To read a leg's lifting stroke, a sensor on the cylinder's rod pulls out a thin wire, and something on the cylinder's body must hold the wire's hook. The body ends in a flat face, 37 mm across, on to which a nose of 31 mm diameter with a 26 mm thread is screwed, leaving a 1.5 mm gap for this part. The wire lies 62 mm from the rod's axis and pulls with about 5 N. In use the sensor's outlet comes no nearer than 64 mm to the face, or 38 mm if the rod ever runs fully home; the hook is 45 mm long. Oil and dust are present. The yearly number is eight.

In normal use there is room for the hook in front of the face, so a flat piece will do and no bend is needed. It is laser-cut from 1.5 mm stainless 304, which fits the gap and stays clean without a coating.

A ring 33 mm across with a 26.4 mm hole goes over the nose's thread and is clamped under its shoulder. A 9 mm wide arm runs out to a 3 mm hole at 62 mm, so the wire stays parallel to the rod.

The arm stands free for 45.5 mm. At 5 N it is stressed to 228 N mm / 3.4 mm³ = 67 MPa and bends about 0.3 mm, negligible for the reading.

The flat shape has one cost. If the rod is driven fully home, only about 37 mm remains and the hook touches the sensor, so the control must stop the rod before that.

The model, in build123d:

```python
"""Large wire anchor."""

import math
from typing import NamedTuple
from build123d import *

Z = Vector(0, 0, 1)
STANDING = (Align.CENTER, Align.CENTER, Align.MIN)
COARSE = {3: 0.5, 4: 0.7, 5: 0.8, 6: 1, 8: 1.25, 10: 1.5, 12: 1.75, 14: 2}
CORE = {3: 2.5, 4: 3.3, 5: 4.2, 6: 5, 8: 6.8, 10: 8.5, 12: 10.2, 14: 12, 9.73: 8.8, 19.05: 17.5}
PORT = 9.73
PORT_PITCH = 0.907
CAVITY, CAVITY_PITCH = 19.05, 1.588  # 3/4-16 UNF cartridge cavities
DRILL_POINT = 118


class Size(NamedTuple):
    """One bore of cylinder. All sizes are diameters"""
    bore: float
    rod: float
    outside: float
    thread: float  # cap and gland in the barrel
    nose_thread: float
    nose: float
    piston_thread: int
    pocket: float  # in the cap, for the piston's nut


LARGE = Size(32, 16, 40, 34, 26, 31, 10, 21)
TAB_T = 1.5
WIRE_X = 62
ANCHOR_W = 9
HOOK_HOLE = 3


def pitch_of(d):
    return {**COARSE, PORT: PORT_PITCH, CAVITY: CAVITY_PITCH}[d]


def facing(at, z, x=None):
    return Location(Plane(at, x_dir=x, z_dir=z))


def peg(d, at, along, length, mode=Mode.ADD):
    with Locations(facing(at, along)):
        Cylinder(d / 2, length, align=STANDING, mode=mode)


def drill(bores):
    for bore in bores:
        d, depth = bore.d, bore.depth
        peg(d, bore.at, bore.along, depth, Mode.SUBTRACT)
        if bore.kind == "tap":
            d, depth = CORE[d], depth + 3 * pitch_of(d)
            peg(d, bore.at, bore.along, depth, Mode.SUBTRACT)
        if bore.kind in ("blind", "tap"):
            with Locations(facing(bore.at + bore.along * depth, bore.along)):
                Cone(d / 2, 0, d / 2 / math.tan(math.radians(DRILL_POINT / 2)), align=STANDING, mode=Mode.SUBTRACT)
        if bore.sink:
            with Locations(facing(bore.at, bore.along)):
                Cone(bore.sink / 2, 0, bore.sink / 2, align=STANDING, mode=Mode.SUBTRACT)


def cut_outs(d, spots):
    with Locations(*spots):
        Circle(d / 2, mode=Mode.SUBTRACT)


def anchor_blank(size, hook):
    """Clamped under the nose; the draw wire's hook hangs in its end."""
    with BuildSketch() as blank:
        Circle(size.nose / 2 + 1)
        Rectangle(hook + ANCHOR_W / 2, ANCHOR_W, align=(Align.MIN, Align.CENTER))
        cut_outs(size.nose_thread + 0.4, [(0, 0)])
        cut_outs(HOOK_HOLE, [(hook, 0)])
    return blank.sketch


blank = anchor_blank(LARGE, WIRE_X)
thickness = TAB_T
bores = ()

with BuildPart() as piece:
    extrude(blank, amount=thickness, dir=Z)
    drill(bores)

result = piece.part
```
